- A robot's shoulder and elbow are forks. A reducer drives the inner link from one cheek; this part carries the link's other side and lets the cables through.
- Datum: the seat on the cheek's outside, z = 0, on the joint axis; depths run inward.
- Cheek: 66 H7 bore, at least 8.5 deep; six M4 threads on a 76 circle; spot face 88 across.
- Bearing: 50 × 65 × 7, from 11.5 to 18.5 deep. Its inner ring is tight on this part and 54.8 across outside. Its outer ring slides in the link, whose floor is 19 deep.
- Cables: a 16 mm bundle along the axis, which bends away at 17.5 to 22 radius, starting up to 8 inside the outer end and at least 3.5 beyond the inner one, and twists through up to 210°.
- Load: up to 2.8 kN across the bearing, when the waist accelerates at 200 N m.
- Number: 500 a year.

This is a short hollow axle with a flange. What matters is that journal and pilot share one axis, so both are turned from C45 in one setting; the bolt ring follows.

The pilot is 65.94 across and 8 long, inside the shallowest cheek. A 54.5 shoulder backs the bearing's inner ring without touching anything outside it. The journal ends at 18.5, half a millimetre off the link's floor, so the bearing can float and doesn't fight the reducer's own bearing.

The bore is 42, far wider than the bundle, because the cables start to bend close to both ends. Its edges are rounded, 3 outside and 1.5 inside, to spare the jackets. That leaves a 4 mm wall under the bearing. Where the 54.5 shoulder leaves the pilot, 2.8 kN at 7 mm bends the section by 20 N m, about 2 MPa. The flange is 86 across and 4 thick.

The model, in CadQuery:

```python
"""Large stub."""

import cadquery as cq

LEAD = 0.5  # lead-in chamfer
SLIP, PRESS = 0.03, 0.008  # off the pilot's radius, so that it slides in; on the journal's diameter (k6)
CLEAR = {2.5: 2.9, 3: 3.4, 4: 4.5, 5: 5.5, 6: 6.6, 8: 9, 10: 11}

# 6810 bearing
d, od, width = 50, 65, 7

# Large stub
flange, thick, pcd, screws, screw = 86, 4, 76, 6, 4
pilot_length, shoulder, journal_start, bore = 8, 54.5, 11.5, 42

pilot, journal, end = (od + 1) / 2 - SLIP, (d + PRESS) / 2, -journal_start - width

stub_profile = [
    (bore / 2, end),
    (journal - LEAD, end),
    (journal, end + LEAD),
    (journal, -journal_start),
    (shoulder / 2, -journal_start),
    (shoulder / 2, -pilot_length),
    (pilot - LEAD, -pilot_length),
    (pilot, -pilot_length + LEAD),
    (pilot, 0),
    (flange / 2, 0),
    (flange / 2, thick - LEAD),
    (flange / 2 - LEAD, thick),
    (bore / 2, thick),
]

part = cq.Workplane("XZ").polyline(stub_profile).close().revolve(360, (0, 0, 0), (0, 1, 0))

# Rounded ends of the bore
part = part.faces("<Z").edges(cq.selectors.RadiusNthSelector(0)).fillet(1.5)
part = part.faces(">Z").edges(cq.selectors.RadiusNthSelector(0)).fillet(3)

# Clearance holes for the flange's screws
stub_holes = (
    cq.Workplane("XY")
    .polarArray(pcd / 2, 180 / screws, 360, screws)
    .circle(CLEAR[screw] / 2)
    .extrude(thick)
)

result = part.cut(stub_holes)
```
